One side beam of a twin-belt conveyor. Datum: left end, height of the pulleys' axes, outer face; y inward.

- Length 1,805 mm.
- Belt: 20 mm wide, from y = 23 to 43, its underside 35 above. It must be supported along the way.
- Carriers: 12 mm thick, on the belt from 37 above, edges at y = 20.4. They must be guided sideways.
- Seven cross bars butt at y = 45, height 0, each with one M8 x 20 screw, at x = 125, 270, 503.7, 936, 1,110, 1,255 and 1,665.
- A pulley plate lies on the outer face at each end. M6 screws pass at 25 and 65 mm from the end, 18 above and below, into a nut plate inside the beam, 64 mm long, 60 high and 6 thick.
- Three sensor brackets on the outer face at x = 388, 592 and 758, M4 screws 12 above and below. The sensors look at the carriers' edges, 43 above.
- The belt returns just under -35.
- Load: carriers of about 2.2 kg. 20 a year.

The section is the same over 1,805 mm, so it is an extruded 6063 profile, sawn to length, drilled in a jig and anodised.

It is a hollow beam, 45 mm wide and 70 high, with 4.5 mm walls. Its top, at 35 above, is the belt's slide. On the outer side a lip 20 mm wide rises another 17 mm and guides the carriers with 0.4 mm of play; it ends 3 mm above their tops.

Each cross bar's screw goes in through a 15 mm hole in the outer wall, and its head bears on the inner wall round a 9 mm hole. So the outer face stays free of these heads. A shallow groove, 6 mm wide, runs along the outer face at axis height.

The pulley plates' screws have 6.6 mm clearance holes. The brackets' M4 threads are cut in the wall. An 8 mm hole through the lip lets each sensor see the carriers.

CAD program (CadQuery, mm):

```python
"""Front track."""

import math
import cadquery as cq


def both(offset, middle=0):
    return middle - offset, middle + offset


clear = {3: 3.4, 4: 4.5, 5: 5.5, 6: 6.6, 8: 9, 10: 11, 12: 13.5, 16: 17.5}
width = 1200
sheet = 2
pulley_d = 70
drum_x = (-735, 1160)
track_out, track_w, track_wall, lip, track_x = 125, 45, 4.5, (20, 17), (drum_x[0] + 45, drum_x[1] - 45)
head_plate_screws = [(x, z) for x in (70, 110) for z in both(18)]
carrier = (300, 2 * (track_out - lip[0]) - 0.8, 12)
carrier_vee = (20, 5.5)
station_x = (-302, -98, 68)
tie, stand_x, pawl_x, pawl_d = 40, 420, 18, 16
pawl_seat = math.ceil(10 * (carrier[0] / 2 - carrier_vee[1] + pawl_d / 2 * math.hypot(1, 2 * carrier_vee[1] / carrier_vee[0]))) / 10  # from the middle of a stopped carrier to the axis of the round pawl that stops it, in a vee in its front edge
port_frame_x = 10
port_frame_t = 3
port_tie_x = width / 2 - sheet - port_frame_x - port_frame_t - tie / 2  # the cross bar just inside each side wall of the machine
tie_x = (-port_tie_x, -stand_x, station_x[0] + pawl_seat - pawl_x - tie / 2, 246, stand_x, port_tie_x, 975)
station_screws = both(12)
sensor_eye = (0, 0, 43)


def track(hand):
    """The front track for hand 1; its outer face at y = 0, and x = 0 at the middle of its length, 902.5 from the left end. Turned end for end, hand -1 is the rear one."""
    half, wall, length = pulley_d / 2, track_wall, track_x[1] - track_x[0]
    outside = [(0, -half), (track_w, -half), (track_w, half), (lip[0], half), (lip[0], half + lip[1]), (0, half + lip[1]), (0, 3), (1.2, 3), (1.2, -3), (0, -3)]
    inside = [(wall, wall - half), (track_w - wall, wall - half), (track_w - wall, half - wall), (lip[0] - wall, half - wall), (lip[0] - wall, half + lip[1] - wall), (wall, half + lip[1] - wall)]
    body = (
        cq.Workplane("YZ")
        .polyline(outside).close()
        .extrude(length / 2, both=True)
        .edges("|X and (<Z or >Y)").fillet(1)
        .edges("|X and >Z").fillet(2)
        .cut(cq.Workplane("YZ").polyline(inside).close().extrude(length / 2, both=True))
    )

    def along(points):
        return [(hand * (x - sum(track_x) / 2), z) for x, z in points]

    def holes(points, d, deep):
        return cq.Workplane("XZ").pushPoints(along(points)).circle(d / 2).extrude(-deep)

    ties = [(x, 0) for x in tie_x]
    head_screws = [(drum_x[0] + x, z) for x, z in head_plate_screws] + [(drum_x[1] - x, z) for x, z in head_plate_screws]
    body = (
        body.cut(holes(ties, 15, wall))
        .cut(holes(ties, clear[8], wall).translate((0, track_w - wall, 0)))
        .cut(holes(head_screws, clear[6], wall))
    )
    if hand > 0:
        body = body.cut(holes([(x, z) for x in station_x for z in station_screws], 4, wall))
        body = body.cut(holes([(x, sensor_eye[2]) for x in station_x], 8, lip[0]))
    return body


result = track(1)
```
